An air cylinder in a brick gripper hangs on a spherical bearing so that it can tilt a little. You are to design the piece that joins the bearing's ball to the yoke plate on the cylinder.

Datum: the ball's face away from the cylinder, z toward the cylinder, in mm. The ball has a bore of 40, is 28 wide and has end faces 45 across. The yoke plate's face lies at z = 31.95 and has an M12 thread on the axis. An M12 screw with a wide washer, 44 across and 4 thick, of mild steel, comes from z = 0 and draws everything together; the ball must be gripped, not loose. The bearing's fixed housing has a lip of 51 bore that ends at z = 29. The cylinder pulls away from the bearing with 4.4 kN and pushes toward it with 4.7 kN. Two per gripper, 200 a year; dusty.

It is a stepped bush, so it is turned from C45 and zinc plated against rust.

The shank is 39.96 across, a slip fit in the ball, and it ends 0.5 inside the ball's far face. The washer therefore lands on the ball first, and grips it against the collar. It can't carry the screw's whole preload across the bore of 40: at 235 MPa its plastic moment is 940 N mm per mm, and with 15.25 of width and a lever of 11.5 from the screw's head to the ball it yields at 2π × 940 × 15.25 / 11.5 = 7.8 kN. An M12 screw drawn tight pulls with 40 kN or more, so the washer dishes by the 0.5 until it rests on the stud, which takes the rest. The ball stays gripped with about 7.8 kN, more than the cylinder's pull or push.

The collar fills the 3.95 between ball and yoke. At 45 across it covers the ball's whole end face and still leaves 3 all round inside the lip for the tilt. When the cylinder pushes, its 4.7 kN and the grip of 7.8 kN bear on the ring between 40 and 45, 334 mm², with 37 MPa at most. When it pulls, the screw takes the load, 4.4 kN on 84 mm² or 52 MPa, well under its preload. The hole of 13.5 lets the M12 screw pass freely.

The part in FreeCAD (millimetres):

```python
"""Yoke stud. Its z = 0 is the end of the bearing's outer ring, 3 nearer the cylinder than the brief's datum on the ball."""

import FreeCAD as App
import Part
from FreeCAD import Vector

CLEARANCE = {3: 3.4, 4: 4.5, 5: 5.5, 6: 6.6, 8: 9, 10: 11, 12: 13.5, 16: 17.5, 20: 22, 24: 25}
SLIP = 0.04


def both(value):
    return -value, value


def turned(profile):
    """A body of revolution about z from (diameter, z) corners; a third number breaks that corner."""
    points = []
    for k, corner in enumerate(profile):
        here = Vector(corner[0] / 2, 0, corner[1])
        beside = [Vector(c[0] / 2, 0, c[1]) for c in (profile[k - 1], profile[(k + 1) % len(profile)])]
        points += [here + (b - here).normalize() * corner[2] for b in beside] if len(corner) > 2 else [here]
    face = Part.Face(Part.makePolygon(points + [points[0]]))
    return face.revolve(Vector(0, 0, 0), Vector(0, 0, 1), 360)


PLAIN_BEARING = (40, 62, 22, 28)
YOKE = 19.05
CYLINDER_REAR = 48
BALL_FACES = [(PLAIN_BEARING[2] + side * PLAIN_BEARING[3]) / 2 for side in both(1)]


def make_yoke_stud():
    d, (near, far) = PLAIN_BEARING[0] - SLIP, BALL_FACES
    return turned([(CLEARANCE[12], near + 0.5), (d, near + 0.5, 1), (d, far), (45, far), (45, CYLINDER_REAR - YOKE, 0.5), (CLEARANCE[12], CYLINDER_REAR - YOKE)])


result = make_yoke_stud()
Part.show(result)
```
